- Keeps paper dust (IP50) out of the joint between a motor's rear casting and its cover.
- Casting: flat face, 70 mm square, with a 63 mm square opening, corners R3.
- Cover: a bed 68 mm square, corners R4, sunk 0.75 mm inside a lip that comes to rest on the casting. Its cavity is 64.6 mm square.
- Four M3 screws pass through at (±21, 30) and (±30, -21) from the centre. Round each, the cover has a boss of 4.1 mm radius at the bed, and the casting a tapped boss of 3 mm radius, flush with its face.
- Four ribs on the cover enter the casting, reaching 31.4 mm from the centre on each axis.
- About 90 °C, some oil mist. The cover comes off when the part behind it is serviced.
- 5,000 a year.

The lip fixes the squeezed height at 0.75 mm, so the free thickness sets the pressure: 1 mm sheet is squeezed by 25%, however hard the screws are pulled. Nitrile stands the oil and the heat.

A flat sheet cut on a die suits a flat joint. The outside is 67.5 mm square, 0.25 mm clear of the bed's mouth all round, so the rubber has somewhere to spread. The inside follows the 63 mm opening, which leaves a rim 2.25 mm wide and just clears the ribs.

So thin a frame would be hard to place alone. It widens to a 4.8 mm radius round each screw, and the 3.2 mm holes locate it on the four screws.

CAD program (CadQuery, mm):

```python
"""Cover gasket."""

import cadquery as cq

FRAME, CORNER = 70, 5
GASKET_T = 1
COVER_LIP = 1
COVER_SCREWS = [(21, 30), (-21, 30), (-30, -21), (30, -21)]
BELL_INSIDE = 63


def wall_bosses(holes, radius, height):
    """A boss round each hole, run out into the nearest wall."""
    bosses = cq.Workplane("XY")
    for x, y in holes:
        if abs(x) > abs(y):
            centre, angle = (x + (4 if x > 0 else -4), y), 0
        else:
            centre, angle = (x, y + (4 if y > 0 else -4)), 90
        bosses = bosses.union(
            cq.Workplane("XY")
            .center(*centre)
            .slot2D(8 + 2 * radius, 2 * radius, angle)
            .extrude(height)
        )
    return bosses


outside = FRAME - 2 * COVER_LIP - 0.5

opening = (
    cq.Workplane("XY")
    .rect(BELL_INSIDE, BELL_INSIDE)
    .extrude(GASKET_T)
    .edges("|Z")
    .fillet(3)
    .cut(wall_bosses(COVER_SCREWS, 4.8, GASKET_T))
)

gasket = (
    cq.Workplane("XY")
    .rect(outside, outside)
    .extrude(GASKET_T)
    .edges("|Z")
    .fillet(CORNER - COVER_LIP)
    .cut(opening)
    .faces(">Z")
    .workplane(origin=(0, 0, 0))
    .pushPoints(COVER_SCREWS)
    .hole(3.2)
)

result = gasket
```
